- Closes a welding carriage's control box toward the body, which it straddles, and passes the box's weight, under 2 kg, into three M4 screws.
- Datum: plate surface, midway between the wheels; y toward the seam, z up, mm.
- Body below: side at y -59, above z 43 at y -59.3, up to a sharp edge at z 46; a shelf at z 46 as far as y -38, then the deck at z 80, whose edge draft takes back to y -37.1.
- M4 threads at (-34.5, -26) and (92, -26) in the deck, and at (-30, -55.3) in the shelf.
- Box shell of 1.5 mm steel: inner walls at x -42 and 108, front edge y -14.8. Its deep part ends at x 43.5 with its bottom at z 9.5; to the right of that the bottom is at z 56.5. Inner bend radii 1.5.
- The box's removable cover comes down in front of the shell: inner face at y -14.5, lower edge at z 80.5.
- A 14 mm grommet passes at (74, -24).
- Conductive grinding dust must stay out.
- 1,500 a year.

The body rises in steps, so the floor does the same: one 1.5 mm sheet with three bends goes up the body's side, over the shelf, up again and across the deck. It lies flat on shelf and deck, where the three screws clamp it. The upper riser keeps at least 1 mm from the deck's side, so that only the flats locate the box. The lower riser's inner face is at y -61.5, 2.5 mm from the body's side, so that the first bend ends at y -60, 0.7 mm outside the shelf's sharp edge. With the riser 1.5 mm nearer, that edge would cut 0.2 mm into the bend and the sheet would not lie flat.

It is DC01, like the shell, because it is welded in and powder coated with it; welding shuts the long seam against dust. The front edge is not welded, because the cover comes off: it stops 0.3 mm short of the cover, and that slit, 150 mm long, would let dust in. A bead of neutral-cure silicone along the cover's lower edge closes it once the cover is on. Whoever takes the cover off cuts the bead, and lays a new one afterwards. The blank fills the shell from wall to wall. Its lower part stops at x 43.5, where the deep part ends, and its corners are rounded to 1.5 mm to sit in the shell's bends. The inner corner at x 43.5, z 56.5 has a 3 mm radius, because there the blank meets the outside of a bend, 3 mm round; a sharp corner would leave a hole 1.2 mm wide open to dust. The holes are 4.5 mm for the M4 screws and 14 mm for the grommet.

CAD program (CadQuery, mm):

```python
"""Control floor. Shuts the box toward the body, against dust."""

import cadquery as cq

CLEARANCE_HOLE = {3: 3.4, 4: 4.5, 5: 5.5, 6: 6.6, 8: 8.5}
DECK_Z = 80
DECK_REAR = -38
REAR_SHELF_Z = 46
RIB_X = 30
SHELF_SCREW = (-RIB_X, -55.3)  # holds the rear of the control box
WIRE_HOLE = (74, -24)
WIRE_HOLE_D = 14
SHEET = 1.5
CASE_X, CASE_Y, CASE_FLOOR, WELL_X, WELL_Y, WELL_Z = (-43.5, 109.5), (-82, -13), 55, 45, -60, 8
CASE_GAP = 0.3
CASE_SCREWS = [(CASE_X[0] + 9, -26), (CASE_X[1] - 17.5, -26)]


def rounded(body, points, radius):
    """Fillets the edges whose middles are at points."""
    edges = [body.edges(cq.selectors.NearestToPointSelector(p)).val() for p in points]
    return body.newObject(edges).fillet(radius)


BASE_FRONT, BASE_STEP = CASE_Y[1] - SHEET - CASE_GAP, DECK_REAR - 1  # silicone shuts the gap to the cover
RISER_Y = WELL_Y - SHEET  # the lower riser's inner face: keeps the first bend clear of the shelf's sharp edge

(left, right), well, low, step = (CASE_X[0] + SHEET, CASE_X[1] - SHEET), WELL_X - SHEET, WELL_Z + SHEET, CASE_FLOOR + SHEET

# The bent sheet, drawn in y and z
floor = (
    cq.Workplane("YZ", origin=(left, 0, 0))
    .polyline([
        (RISER_Y - SHEET, low),
        (RISER_Y - SHEET, REAR_SHELF_Z + SHEET),
        (BASE_STEP - SHEET, REAR_SHELF_Z + SHEET),
        (BASE_STEP - SHEET, DECK_Z + SHEET),
        (BASE_FRONT, DECK_Z + SHEET),
        (BASE_FRONT, DECK_Z),
        (BASE_STEP, DECK_Z),
        (BASE_STEP, REAR_SHELF_Z),
        (RISER_Y, REAR_SHELF_Z),
        (RISER_Y, low),
    ])
    .close()
    .extrude(right - left)
)
middle = (left + right) / 2
floor = rounded(floor, [
    (middle, RISER_Y, REAR_SHELF_Z),
    (middle, BASE_STEP - SHEET, REAR_SHELF_Z + SHEET),
    (middle, BASE_STEP, DECK_Z),
], SHEET)
floor = rounded(floor, [
    (middle, RISER_Y - SHEET, REAR_SHELF_Z + SHEET),
    (middle, BASE_STEP, REAR_SHELF_Z),
    (middle, BASE_STEP - SHEET, DECK_Z + SHEET),
], 2 * SHEET)

# The outline seen from the front, drawn in x and z
front = (
    cq.Workplane("XZ")
    .polyline([(left, low), (well, low), (well, step), (right, step), (right, 90), (left, 90)])
    .close()
    .extrude(70)
)
front = rounded(front, [(left, -35, low), (well, -35, low), (right, -35, step)], SHEET)
front = rounded(front, [(well, -35, step)], 2 * SHEET)  # the inner corner meets the outside of the shell's bend
floor = floor.intersect(front)

# Screw holes and wire hole
top = cq.Workplane("XY", origin=(0, 0, DECK_Z + SHEET))
floor = (
    floor.copyWorkplane(top)
    .pushPoints([*CASE_SCREWS, SHELF_SCREW])
    .hole(CLEARANCE_HOLE[4])
    .copyWorkplane(top)
    .pushPoints([WIRE_HOLE])
    .hole(WIRE_HOLE_D)
)

result = floor
```
